Design the 5-inch propeller for the rotors of a racing quadcopter that turn anticlockwise seen from above. It must give 15 N standing still at about 27,000 rpm and survive 30,000 rpm in flight, with 0.18 N m of peak torque. It stands on a flat motor seat 11 mm across, round an M5 shaft that rises 13.4 mm from the seat; a lock nut 6.4 mm high, with an 11.6 mm flange, clamps it with 750 N and must end flush with the shaft. The neighbouring rotor's axis is 138 mm away and carries the same size. Blades strike gates and grass daily. The craft take 400 a year, and spares come on top.

Balance and spares both point to moulding: every blade comes out alike, and polycarbonate takes a knock.

Three blades sweep 130 mm, 8 mm clear of the next disc, at about 100 mm pitch. At 30,000 rpm a blade of about 1 g, centred 28 mm out, pulls 0.001 × 0.028 × 3,142² ≈ 280 N. Over some 22 mm² near the root that is about 13 MPa. With bending I estimate 30 to 40 MPa, against a yield near 62, still to be tested by spinning.

So the root is just under 3 mm thick, blended into a solid 13 mm hub by a 0.8 mm fillet. Outward the blade thins to 1.1 mm, with a 0.5 mm trailing edge so that the mould fills.

Shaft less nut leaves 13.4 - 6.4 = 7 mm, which is the hub's height. Friction drives it: 0.3 × 750 × 0.004 = 0.9 N m, five times the peak. The bore is 5.1 mm, with a chamfer at the seat. The hub's wall is straight, because both halves of the mould form it: the lower half under the blades, the upper half over them. Half a degree of taper toward the nut would release the upper half only; under the blades it would be an undercut of about 0.04 mm. A taper toward the seat would catch the upper half instead, over the trailing edges, and no single height parts the two, for each root climbs some 4 mm from trailing to leading edge. A straight wall catches neither half. Polycarbonate shrinks by about 0.6%, which draws the 4 mm between core pin and wall in by some 0.02 mm, off the steel; the steel is polished along the draw.

The model, in CadQuery:

```python
"""Anticlockwise propeller."""

import math
import cadquery as cq

LEAD_IN = 0.3
BLADES, HUB_D, HUB_H, HUB_BORE = 3, 13, 7, 5.1  # bore for the standard M5 shaft
ROOT_FILLET = 0.8
BLADE_CAMBER = 0.04
BLADE_FULLNESS = {0.015: 0.4, 0.06: 0.66, 0.16: 0.9, 0.33: 1, 0.55: 0.92, 0.8: 0.68, 0.92: 0.44, 0.975: 0.2, 1: 0}  # share of the chord: share of the thickness
BLADE_ROWS = [(3.5, 3.8, 4.9, -3.6, 1.8, 3.4, 1.2), (10, 5, 6.7, -4.8, 1, 2.8, 0.7), (17, 6, 7.9, -6.4, 0.7, 2.1, 0.5),
              (25, 6.5, 7.9, -6.7, 1.4, 1.7, 0.5), (35, 6.4, 7.2, -5.4, 2.3, 1.5, 0.5), (45, 5.7, 6.4, -4, 3, 1.3, 0.5),
              (55, 4.5, 5.6, -2.9, 3.4, 1.2, 0.5), (62, 3.4, 5.2, -2.4, 3.7, 1.1, 0.5), (64.8, 1.8, 4.8, -2, 3.9, 1.1, 0.5)]


def blade_line(row, share):
    """A point of a section's mean line; share runs from 0 at the leading edge to 1 at the trailing edge."""
    radius, lead_y, lead_z, trail_y, trail_z, *_ = row
    camber = 4 * BLADE_CAMBER * (lead_y - trail_y) * share * (1 - share)
    return cq.Vector(radius, lead_y + share * (trail_y - lead_y), lead_z + share * (trail_z - lead_z) + camber)


def blade_section(row):
    """A cambered aerofoil: one curve from the trailing edge over the back, round the nose and along the face."""
    thickness, land = row[-2:]
    half = lambda share: (thickness * BLADE_FULLNESS[share] + land * share * (1 - BLADE_FULLNESS[share])) / 2
    back, face = ([blade_line(row, share) + cq.Vector(0, 0, side * half(share)) for share in BLADE_FULLNESS] for side in (1, -1))
    steps = [-math.sqrt(share) for share in reversed(BLADE_FULLNESS)] + [0.0] + [math.sqrt(share) for share in BLADE_FULLNESS]
    outline = cq.Edge.makeSpline([*reversed(back), blade_line(row, 0), *face], parameters=steps)
    return cq.Wire.assembleEdges([outline, cq.Edge.makeLine(face[-1], back[-1])])


height = HUB_H + 2 * ROOT_FILLET
# on its share of the hub; the root's blend runs out on the hub's top face
blade = (
    cq.Workplane("XY")
    .cylinder(height, HUB_D / 2, angle=360 / BLADES, centered=(True, True, False))  # straight: both halves of the mould form its wall
    .rotate((0, 0, 0), (0, 0, 1), -180 / BLADES)
    .union(cq.Workplane(obj=cq.Solid.makeLoft([blade_section(row) for row in BLADE_ROWS])))
    .edges()
    .filter(lambda edge: edge.geomType() == "BSPLINE" and edge.positionAt(0.5).x < HUB_D)
    .fillet(ROOT_FILLET)
    .cut(cq.Workplane("XY", origin=(0, 0, HUB_H)).circle(HUB_D / 2 + ROOT_FILLET).extrude(HUB_H))
)

propeller = blade
for i in range(1, BLADES):
    propeller = propeller.union(blade.rotate((0, 0, 0), (0, 0, 1), i * 360 / BLADES))
propeller = (
    propeller.faces("<Z")
    .workplane(origin=(0, 0, 0))
    .cskHole(HUB_BORE, HUB_BORE + 2 * LEAD_IN, 90)
)

result = propeller
```
